- Wearer-side half of a hip drive's gear case; carries the motor. 300 a year.
- Datum: hip axis z, outward from the face at the wearer; x toward the motor.
- Inside: a gear 133 mm across, its back at z 3.3, but hollow up to z 6.5 within 41 mm, where screw heads leave the middle 26 mm free; its shaft's bearing, 16 × 5 mm, at z 1.5 to 6.5.
- Outer half: closes at z 35 with a 134.9 mm spigot and M4 screws.
- Motor mount: butts at x 76, centred on z 18, spigot 29 mm; M4 at y ±18, z 10 and 26.
- Support roller, 13 × 5 mm, reaches the gear's back from below at x 62; its block takes M3 at (69.5, ±12.5). A cover takes M3 at (70, ±24.5).
- A 19 mm frame tube runs round the axis at radius 81, z 7.5 to 26.5, with straight legs past the motor.
- Loads: 0.8 kg motor, 105 N tooth force. Sweat, hands.

Bearing, motor and outer half must all be true to one another, and 300 a year is few for a casting die. The case is milled from 6061-T6 plate and anodised; aluminium also leads motor heat away.

- **Pot:** 140 mm outside leaves 1.5 mm to the frame tube, and the 135 mm bore leaves 1 mm round the gear. Wall and floor are 2.5 mm.
- **Lugs:** five, each 10 mm across, for the M4 screws. They exist only above z 28, because below that the tube is in the way. The motor's neck takes the sixth place.
- **Neck:** 60 mm wide, out to x 76, with a 29 mm bore for the mount's spigot. At the mount's screws about 11 mm of metal is left for thread.
- **Bearing seat:** in a 22 mm boss on the floor, with a 13 mm hole behind it for pressing.
- **Roller:** an 18 × 6.4 mm slot lets it through the floor.

Hollow outer corners have 6.5 mm radii for the cutter, and the outer edges are broken by 0.3 mm for the hands.

The part in build123d (millimetres):

```python
"""Inner case."""

import math
from build123d import *

LEFT, RIGHT = -1, 1
SIDES = (LEFT, RIGHT)
SUN_BEARING = (8, 10.6, 16, 5)
CASE_D, CASE_BORE, CASE_H, CASE_FLOOR = 140, 135, 35, 2.5
CASE_FILLET = 6.5
EDGE_BREAK = 0.3  # on cut edges that a hand meets
LUG_R, LUG_D, LUG_T, LUG_ANGLES = 74.5, 10, 7, range(60, 301, 60)
NECK_X, NECK_W, NECK_BORE, NECK_WALL = 76, 60, 29, 12
TAIL_Z, TAIL_BOSS_D, TAIL_BOSS_H, TAIL_HOLE = 1.5, 22, 6, 13
MOTOR_Z = 18
MOUNT_SCREW_AT = (8, 18)
ROLLER = (4, 6.9, 13, 5)
ROLLER_COLLAR = 1
ROLLER_X, ROLLER_SLOT, ROLLER_BLOCK, ROLLER_SCREW_Y = 62, (18, 6.4), (8, 33, 7.5), 12.5
PRESS = 0.02
RAMP_SCREW_AT = (70, 24.5)
CORE = {3: 2.5, 4: 3.3, 5: 4.2}
PITCH = {3: 0.5, 4: 0.7, 5: 0.8}
CUT = Mode.SUBTRACT


def sin(a):
    return math.sin(math.radians(a))


def cos(a):
    return math.cos(math.radians(a))


def polar(r, a):
    return r * cos(a), r * sin(a)


def mirrored(points):
    return [(x, y * side) for x, y in points for side in SIDES]


def corners(x, y):
    return [(i * x, j * y) for i in SIDES for j in SIDES]


def rounds(d, z0, z1, at=((0, 0),), mode=Mode.ADD, on=Plane.XY):
    """Cylinders from z0 to z1 at each of the places on a plane."""
    with Locations(*[on.location * Pos(x, y, (z0 + z1) / 2) for x, y in at]):
        Cylinder(d / 2, abs(z1 - z0), mode=mode)


def tapped(m, z, depth, at, on=Plane.XY):
    """Blind threads from the level z, upward if depth is positive, with three pitches of core hole beyond."""
    rounds(m, z, z + depth, at, CUT, on)
    rounds(CORE[m], z, z + depth + math.copysign(3 * PITCH[m], depth), at, CUT, on)


def lead_in(d, z, way, size=0.4, at=((0, 0),), on=Plane.XY):
    """A chamfer at the mouth of a bore that goes up (way 1) or down (-1) from the level z."""
    with Locations(*[on.location * Pos(x, y, z + way * size / 2) for x, y in at]):
        Cone(*(d / 2 + size, d / 2)[::way], size, mode=CUT)


def outline(points, radius=0, on=Plane.XY, inset=0, kind=Kind.ARC):
    """A polygon with rounded corners, as a sketch; a third value in a point is that corner's own radius."""
    flat = [p[:2] for p in points]
    area = sum(a[0] * b[1] - b[0] * a[1] for a, b in zip(flat, flat[1:] + flat[:1]))
    with BuildSketch(on) as sketch:
        Polygon(*(flat if area > 0 else flat[::-1]), align=None)
        for p in points:
            if r := p[2] if len(p) > 2 else radius:
                fillet(sketch.vertices().sort_by_distance((*p[:2], 0))[0], r)
        if inset:
            offset(amount=-inset, kind=kind)
    return sketch.sketch


LUGS = [polar(LUG_R, a) for a in LUG_ANGLES]
ROLLER_BLOCK_X = ROLLER_X + ROLLER[3] / 2 + ROLLER_COLLAR + ROLLER_BLOCK[0] / 2
ROLLER_SCREWS = mirrored([(ROLLER_BLOCK_X, ROLLER_SCREW_Y)])
RAMP_SCREWS = mirrored([RAMP_SCREW_AT])
MOUNT_SCREWS = corners(*MOUNT_SCREW_AT)
NECK_PLANE = Plane((NECK_X, 0, MOTOR_Z), x_dir=(0, 0, -1), z_dir=(1, 0, 0))
RAMP_THREAD = 6
SUN_SEAT = SUN_BEARING[2] - PRESS / 2


def blended(sketch, radius):
    """The sketch with its hollow corners rounded for the cutter."""
    with BuildSketch() as result:
        add(sketch)
        offset(amount=radius)
        offset(amount=-radius)
    return result.sketch


def case_section(lugs):
    """The inner case seen along the hip axis."""
    with BuildSketch() as section:
        Circle(CASE_D / 2)
        add(outline([(0, -NECK_W / 2, 0), (NECK_X, -NECK_W / 2), (NECK_X, NECK_W / 2), (0, NECK_W / 2, 0)], 1))
        if lugs:
            with Locations(*LUGS):
                Circle(LUG_D / 2)
    return blended(section.sketch, CASE_FILLET)


def roller_slot():
    with BuildSketch() as slot:
        SlotOverall(*ROLLER_SLOT, rotation=90)
    return slot.sketch


with BuildPart() as case:
    extrude(case_section(False), CASE_H - LUG_T, dir=(0, 0, 1))
    extrude(Plane.XY.offset(CASE_H - LUG_T) * case_section(True), LUG_T, dir=(0, 0, 1))
    chamfer(case.edges().group_by(Axis.Z)[0] + case.edges().group_by(Axis.Z)[-1], EDGE_BREAK)
    rounds(CASE_BORE, CASE_FLOOR, CASE_H, mode=CUT)
    rounds(TAIL_BOSS_D, CASE_FLOOR, TAIL_BOSS_H)
    rounds(SUN_SEAT, TAIL_Z, TAIL_BOSS_H, mode=CUT)  # bearing 688
    rounds(TAIL_HOLE, 0, TAIL_Z, mode=CUT)
    lead_in(SUN_SEAT, TAIL_BOSS_H, -1)
    lead_in(CASE_BORE, CASE_H, -1)
    rounds(4, CASE_H - LUG_T, CASE_H, LUGS, CUT)
    rounds(NECK_BORE, -NECK_WALL, 0, mode=CUT, on=NECK_PLANE)
    lead_in(NECK_BORE, 0, -1, on=NECK_PLANE)
    rounds(4, -NECK_WALL, 0, MOUNT_SCREWS, CUT, NECK_PLANE)
    tapped(3, 0, RAMP_THREAD, RAMP_SCREWS + ROLLER_SCREWS)
    extrude(Pos(ROLLER_X, 0) * roller_slot(), CASE_FLOOR, mode=CUT)

result = case.part
```
